Design the top bar of a patrol robot's front guard, the part that meets a post or a low gate ahead of it first. It rests on two upright steel tubes of 16 mm diameter, 69 mm to either side of the robot's middle, whose upper ends can be shaped to suit it. The bar should cover at least 220 mm of width and must not hook on fences or door frames when the robot backs away. Any point of it has to take a push of 400 N from the front without bending for good. It lives outdoors, and ten are needed a year.

A round tube has no edges to catch, so I take S235 tube, 18 × 1.5 mm, which welds to the uprights. Ribbed plugs close its sawn ends, and the welded guard is painted against rust.

Both ends sweep back by 55°, so that a fence slides off them as the robot drives forward. Their tips lie 39 mm behind the front, and the bar covers about 260 mm. The bends have a 36 mm centreline radius, twice the tube's diameter. They begin 77.3 mm from the middle, just outside the uprights' edge at 77 mm, so each upright meets straight tube and needs only a plain round notch.

Backing away, the tube alone would hook: between each tip and its upright is a pocket 39 mm wide and 35 mm deep, open to the rear, that holds a wire or a thin post. So a 4 mm plate of S235 is welded into each pocket, level with the bar's centreline. Its rear edge starts 3 mm past the tube's sawn end, level with the plug's face, so that the plug's rim doesn't catch either. From there it runs back and inward at 45°, to a rounded corner 77 mm from the middle and 83.5 mm behind the bar's centreline. That is just under the hull's front face, which stands 82 mm behind the centreline, so no post can get behind it, and whatever touches the edge slides outward.

The worst push is on a tip, 54.5 mm outside its upright: 400 × 0.0545 = 21.8 N m. With a section modulus of 296 mm³ that is 74 MPa, well inside S235's 235 MPa.

CAD program (build123d, mm):

```python
"""Bumper bar."""

from math import cos, radians, sin
from build123d import *

BUMPER_BAR_D = 18
BUMPER_WALL = 1.5
WING_Y, WING_ANGLE, WING_L, WING_BEND = 96, 55, 48, 36
WEB_T, WEB_Y, WEB_CORNER = 4, 77, 3  # the plate that fills the pocket behind each wing
PLUG_RIM, PLUG_PLAY = 3, 0.3  # the end plug's rim, and the plate's gap to it
CUT = Mode.SUBTRACT


def polar(r, angle):
    return r * cos(radians(angle)), r * sin(radians(angle))


def bent_tube(points, d, wall, radius):
    with BuildLine() as path:
        FilletPolyline(*points, radius=radius)
    with BuildSketch(Plane(points[0], z_dir=Vector(points[1]) - Vector(points[0]))) as section:
        Circle(d / 2)
        Circle(d / 2 - wall, mode=CUT)
    sweep(section.sketch, path.wire())


def bumper_bar_path():
    back, out = polar(WING_L, 90 - WING_ANGLE)
    return [(-back, -WING_Y - out, 0), (0, -WING_Y, 0), (0, WING_Y, 0), (-back, WING_Y + out, 0)]


def polygon(points):
    """The face of a polygon whose corners are (u, v) or (u, v, radius)."""
    area = sum(a[0] * b[1] - a[1] * b[0] for a, b in zip(points, [*points[1:], points[0]]))
    face = Face(Wire.make_polygon([Vector(p[0], p[1]) for p in points[::1 if area > 0 else -1]]))
    for p in points:
        if len(p) > 2 and p[2]:
            face = face.fillet_2d(p[2], [face.vertices().sort_by_distance((p[0], p[1], 0))[0]])
    return face


def wing_web(s):
    """Follows the tube to its end, passes the plug's rim, and runs back and inward at 45 degrees."""
    back, out = polar(1, 90 - WING_ANGLE)
    seat, clear = (BUMPER_BAR_D - BUMPER_WALL) / 2, BUMPER_BAR_D / 2 + PLUG_PLAY  # the seat lies in the tube's wall, for the weld
    behind = lambda along, aside: (-back * along - out * aside, WING_Y + out * along - back * aside)
    tip = behind(WING_L + PLUG_RIM, clear)
    points = [(-seat, WEB_Y), (-seat, WING_Y - seat * (1 - out) / back, WING_BEND - seat), behind(WING_L - 1, seat), behind(WING_L - 1, clear),
              tip, (tip[0] - tip[1] + WEB_Y, WEB_Y, WEB_CORNER)]
    return polygon([(x, s * y, *r) for x, y, *r in points])


with BuildPart() as part:
    bent_tube(bumper_bar_path(), BUMPER_BAR_D, BUMPER_WALL, WING_BEND)
    with BuildSketch() as webs:
        add([wing_web(s) for s in (1, -1)])
    extrude(webs.sketch, WEB_T / 2, dir=(0, 0, 1), both=True)

result = part.part
```
